A syringe lying flat turns the turntable of a toy digger and must itself swivel on an upright M3 screw. Two of these plates hold it, with their inner faces 10 mm below and 10 mm above its axis.

From the screw, with x along the syringe towards its plunger, the flange stands at x 5.5: 1.5 mm thick, 26.5 mm from tip to tip of its upright wings, and 8.2 mm wide where it meets the plates. An upright support, 2.5 mm thick with 8 mm tabs, stands at x −5.5. The barrel is 13.7 mm across. The ram's 15 N passes from the flange to the screw. The plates must clamp together round the syringe without glue. 40,000 a year.

The flange and the upright support already stand 11 mm apart, so they can serve as posts between two equal plates. Each plate is 2.5 mm plywood, laser cut, 19 × 19.5 mm.

The flange's slot is 1.8 × 8.2 mm. The wing narrows towards its tip, so it enters freely and seats when the plates are drawn together. The support's slot is 2.75 mm wide, for sheet that varies by 0.2 mm.

Cable ties do the clamping, because they need no thread and can be cut for service. Ears widen the plate to 28 mm. Their 3 mm holes, 20 mm apart, pass a 2.5 mm tie and stay 1.6 mm clear of the barrel. The ears sit at x −1, between the two posts, so both are clamped.

The pivot hole is 3.2 mm. Both plates have it, though only the lower one uses it: one shape then serves for both.

The part in CadQuery (millimetres):

```python
"""Bracket plate."""

import cadquery as cq

PLY = 2.5  # basswood model plywood, within 0.2
PLAY = 0.25  # of the sheet's thickness in a slot
SLOT = PLY + PLAY
GRIP = 0.04  # the support's slot is so much shorter than its tab: a push fit that holds the plate until the ties are drawn
SHORT_TAB = 8
CORNER = 1.5
PIN_HOLE = 3.2  # an M3 screw runs in it
WEB_SLOT = 1.8  # takes a syringe's flange or thumb disc
BRACKET_L = 19
BRACKET_W = 19.5
BRACKET_STEP = 5.5
BRACKET_EAR_SPAN, BRACKET_EAR_W, TIE_X, TIE_PITCH, TIE_HOLE = 28, 9, -1, 20, 3
SEAT_SLOT = 8.2  # as wide as the flange where it enters, so that the ties seat it

ears = (
    cq.Workplane("XY")
    .center(TIE_X, 0)
    .rect(BRACKET_EAR_W, BRACKET_EAR_SPAN)
    .extrude(PLY)
    .edges("|Z")
    .fillet(TIE_HOLE)
)

plate = (
    cq.Workplane("XY")
    .rect(BRACKET_L, BRACKET_W)
    .extrude(PLY)
    .edges("|Z")
    .fillet(CORNER / 2)
    .union(ears)
    .faces(">Z")
    .workplane(origin=(0, 0, 0))
    .pushPoints([(TIE_X, -TIE_PITCH / 2), (TIE_X, TIE_PITCH / 2)])
    .hole(TIE_HOLE)
    .pushPoints([(0, 0)])
    .hole(PIN_HOLE)
    .pushPoints([(BRACKET_STEP, 0)])
    .rect(WEB_SLOT, SEAT_SLOT)
    .cutThruAll()
    .pushPoints([(-BRACKET_STEP, 0)])
    .rect(SLOT, SHORT_TAB - GRIP)
    .cutThruAll()
)

result = plate
```
